The front end of a servo motor's housing bolts the motor to its machine and carries the front bearing; 60,000 are needed a year. Measured rearward from the mounting face, the machine takes an 80 mm square, a 70 h7 pilot reaching to -3 mm and four M6 screws with 10 mm heads on a 90 mm circle at the corners; the bearing, 47 x 14 mm, lies from 1 to 15 mm behind a 2.2 mm high spring washer of 90 N, with a 20 mm shaft passing through; the frame, 76 mm in bore, meets it at 12.5 mm, sealed to IP65 by a 74 x 1 mm O-ring and pulled on by four M4 screws at 42.5 mm radius, 31.6° anticlockwise of the flats' middles seen from the rear, whose tips reach 4 mm. The winding comes forward to 13.5 mm between radii 27.2 and 35.3 mm, to 15.2 mm inside that and to 17 mm outside, and the bearing passes on 610 N.

The part is a plate, a deep bearing seat and a spigot in one, with pockets all round, so I die-cast it in A380 and turn the fits. The plate is 8 mm thick under the bolt heads, and a groove of 6.5 mm radius in each corner clears them by 0.5 mm.

The bearing sits in a 47.02 mm bore so that it can slide against its washer. The boss around it has a wall of about 3 mm and stops at 13.5 mm, short of the winding. Eight ribs, 2.8 mm thick at the top and 3.5 mm at the foot, carry the 610 N from the boss to the rim. They step down to 11.5 mm, which keeps them 2 mm from the winding.

The spigot is 75.96 mm across and ends at 16 mm. Its groove leaves 0.8 mm for the 1 mm cord, a squeeze of a fifth. The M4 holes are tapped right through, and the screws hold in 8.5 mm of thread. Mounting and joint faces stay free of paint.

The part in build123d (millimetres):

```python
"""Front flange."""

import functools
import math
from build123d import *

SQUARE = 80
LOBE = 26  # from the middle of a flat to the wall of the corner groove
GROOVE_R = 7.5
BOLT_GROOVE_R = 6.5  # in flange and frame, where the groove clears the head of an M6 mounting bolt by 0.5
LOBE_R = 1.5
FRAME_AT = 12.5
DRAFT, CORE_DRAFT = 1, 2
CAST_FILLET = 1
LOBE_WALL = 1.7
STOCK = 0.5  # on cast faces that are machined
LEAD_IN = 0.4
SPIGOT_PLAY = 0.04
TIE_R, TIE_ANGLE = 42.5, 31.6
TIE_THREAD = 4
RING_GROOVE_WIDE, RING_GROOVE_DEEP = 1.4, 0.8
FLANGE_T, FLANGE_R = 8, 7
PILOT_D, PILOT_H, PILOT_CHAMFER = 70, 3, 0.8
MOUNT_CIRCLE, MOUNT_HOLE = 90, 7
OPENING_D = 31
FLANGE_END, FLANGE_BOSS_END, FLANGE_RIB_END = 16, 13.5, 11.5  # the ribs keep 2 from the winding, the bearing boss 1 and the spigot 0.6
FLANGE_RING_AT = 13.2  # O-ring groove
FLANGE_BOSS_D, FLANGE_ROOM_D, FLANGE_FLOOR, ROOM_STEP = 53, 71.4, 2.5, 0.3
FLANGE_RIBS, RIB_T = 8, 2.5
FLANGE_POCKET_FROM, FLANGE_POCKET_TO = 14, 18.5
STATOR_SEAT_D = 76
FRONT_BEARING = (20, 47, 14, 28.6)
FRONT_BEARING_AT = 1
SEAT_PLAY = 0.02
WAVE_HIGH = 2.2


def polar(r, angle):
    return r * math.cos(math.radians(angle)), r * math.sin(math.radians(angle))


def quartered(x, y):
    """A point and its three repeats round the square."""
    return [(x, y), (-y, x), (-x, -y), (y, -x)]


TIE_POINTS = quartered(*polar(TIE_R, TIE_ANGLE))
MOUNT_POINTS = quartered(*polar(MOUNT_CIRCLE / 2, 45))


def level(z):
    return Plane.XY.offset(z)


def half_section(*points):
    """A sketch of (radius, z) points, to revolve about z."""
    with BuildSketch(Plane.XZ) as section:
        Polygon(*points, align=None)
    return section.sketch


def discs(points, d, z):
    with BuildSketch(level(z)) as circles:
        with Locations(*points):
            Circle(d / 2)
    return circles.sketch


def body_outline(z, inset=0, groove_r=GROOVE_R):
    """The square with a groove in each corner."""
    with BuildSketch(level(z)) as outline:
        Rectangle(SQUARE - 2 * inset, SQUARE - 2 * inset)
        with Locations(*quartered(LOBE - inset + SQUARE / 4, LOBE - inset + SQUARE / 4)):
            RectangleRounded(SQUARE / 2, SQUARE / 2, groove_r + inset, mode=Mode.SUBTRACT)
        fillet([v for v in outline.vertices() if max(abs(v.X), abs(v.Y)) > SQUARE / 2 - inset - 0.01], LOBE_R - inset)
    return outline.sketch


def lobe_pockets(z, inner_r, start, end, tie_side, lobes=4):
    """Cores that keep the walls even: in so many of the eight lobes, outside inner_r, from start to end along the flat."""
    with BuildSketch(level(z)) as pockets:
        with PolarLocations(0, lobes, 270, 90 * lobes):
            with Locations((SQUARE / 2 - LOBE_WALL, start if tie_side else -end)):
                Rectangle(SQUARE / 4, end - start, align=(Align.MAX, Align.MIN))
        Circle(inner_r, mode=Mode.SUBTRACT)
        fillet(pockets.vertices(), 1)
    return pockets.sketch


def edges_at(part, z):
    return part.edges().filter_by(lambda edge: abs(edge.bounding_box().min.Z - z) + abs(edge.bounding_box().max.Z - z) < 0.01)


def drafted_body(start, end, inset=0, groove_r=GROOVE_R):
    """A length of that outline which narrows to the rear, so that it leaves its die."""
    with BuildPart() as body:
        extrude(body_outline(start, inset, groove_r), amount=end - start)
        draft(body.faces().sort_by(Axis.Z)[1:-1], level(start), DRAFT)
    return body.part


@functools.cache
def flange_casting():
    """The front flange as it leaves the die, which parts at the flange face."""
    top = FLANGE_END + STOCK
    with BuildPart() as casting:
        with BuildSketch(level(-STOCK)):
            RectangleRounded(SQUARE, SQUARE, FLANGE_R)
        extrude(amount=FLANGE_T + STOCK, taper=DRAFT)
        add(drafted_body(-STOCK, FRAME_AT + STOCK, groove_r=BOLT_GROOVE_R))
        extrude(discs([(0, 0)], STATOR_SEAT_D + 2 * STOCK, FRAME_AT + STOCK), amount=FLANGE_END - FRAME_AT, taper=CORE_DRAFT)
        extrude(discs([(0, 0)], PILOT_D + 2 * STOCK, -STOCK), amount=STOCK - PILOT_H, taper=CORE_DRAFT)
        # pockets between the ribs that carry the bearing boss
        with BuildSketch(level(top)) as pockets:
            Circle(FLANGE_ROOM_D / 2)
            Circle(FLANGE_BOSS_D / 2, mode=Mode.SUBTRACT)
            with PolarLocations(FLANGE_ROOM_D / 2, FLANGE_RIBS):
                Rectangle(FLANGE_ROOM_D / 2, RIB_T, mode=Mode.SUBTRACT)
            fillet(pockets.vertices(), 2)
        extrude(amount=FLANGE_FLOOR - top, taper=CORE_DRAFT, mode=Mode.SUBTRACT)
        fillet(edges_at(casting, FLANGE_FLOOR), CAST_FILLET)
        # boss and ribs step down, clear of the coil ends
        outer, inner, lean = FLANGE_ROOM_D / 2 + ROOM_STEP, FLANGE_BOSS_D / 2 - ROOM_STEP, math.tan(math.radians(CORE_DRAFT))
        boss = FLANGE_BOSS_END + STOCK
        revolve(half_section(
            (0, top), (outer, top), (outer - lean * (top - FLANGE_RIB_END), FLANGE_RIB_END),
            (inner + lean * (boss - FLANGE_RIB_END), FLANGE_RIB_END), (inner, boss), (0, boss)), Axis.Z, mode=Mode.SUBTRACT)
        joint, land = FRAME_AT + STOCK, STATOR_SEAT_D / 2 + STOCK + 0.1
        extrude(lobe_pockets(joint, land, FLANGE_POCKET_FROM, LOBE - LOBE_WALL, False), amount=FLANGE_FLOOR + STOCK - joint, taper=CORE_DRAFT, mode=Mode.SUBTRACT)
        extrude(lobe_pockets(joint, land, FLANGE_POCKET_FROM, FLANGE_POCKET_TO, True), amount=FLANGE_FLOOR + STOCK - joint, taper=CORE_DRAFT, mode=Mode.SUBTRACT)
        # cores of the bearing seat, the shaft's opening and the bolt holes
        seat_floor = FRONT_BEARING_AT - WAVE_HIGH + STOCK
        extrude(discs([(0, 0)], FRONT_BEARING[1] - STOCK, top), amount=seat_floor - top, taper=1.5, mode=Mode.SUBTRACT)
        extrude(discs([(0, 0)], OPENING_D, -PILOT_H), amount=seat_floor + PILOT_H, taper=CORE_DRAFT, mode=Mode.SUBTRACT)
        extrude(discs(MOUNT_POINTS, MOUNT_HOLE - STOCK, FLANGE_T), amount=-FLANGE_T - STOCK, taper=CORE_DRAFT, mode=Mode.SUBTRACT)
        extrude(discs(TIE_POINTS, 0.78 * TIE_THREAD, joint), amount=-joint - STOCK, taper=DRAFT, mode=Mode.SUBTRACT)
    return casting.part


pilot, spigot, seat = PILOT_D / 2, (STATOR_SEAT_D - SPIGOT_PLAY) / 2, (FRONT_BEARING[1] + SEAT_PLAY) / 2
groove, seat_floor = STATOR_SEAT_D / 2 - RING_GROOVE_DEEP, FRONT_BEARING_AT - WAVE_HIGH
with BuildPart() as flange:
    add(flange_casting())
    # flange face and pilot, which are masked from the paint and stay bright
    revolve(half_section((pilot - PILOT_CHAMFER, -PILOT_H), (pilot, PILOT_CHAMFER - PILOT_H), (pilot, 0), (SQUARE, 0), (SQUARE, -PILOT_H)), Axis.Z, mode=Mode.SUBTRACT)
    # joint face, spigot with its O-ring groove, and bearing seat
    revolve(half_section(
        (0, seat_floor), (seat, seat_floor), (seat, FLANGE_BOSS_END - LEAD_IN), (seat + LEAD_IN, FLANGE_BOSS_END),
        (FLANGE_BOSS_D / 2 + 1, FLANGE_BOSS_END), (FLANGE_BOSS_D / 2 + 1, FLANGE_END), (spigot - LEAD_IN, FLANGE_END), (spigot, FLANGE_END - LEAD_IN),
        (spigot, FLANGE_RING_AT + RING_GROOVE_WIDE), (groove, FLANGE_RING_AT + RING_GROOVE_WIDE), (groove, FLANGE_RING_AT), (spigot, FLANGE_RING_AT),
        (spigot, FRAME_AT), (SQUARE, FRAME_AT), (SQUARE, 2 * FLANGE_END), (0, 2 * FLANGE_END)), Axis.Z, mode=Mode.SUBTRACT)
    extrude(discs(MOUNT_POINTS, MOUNT_HOLE, 0), amount=FLANGE_T, mode=Mode.SUBTRACT)
    extrude(discs(TIE_POINTS, TIE_THREAD, 0), amount=FRAME_AT, mode=Mode.SUBTRACT)

result = flange.part
```
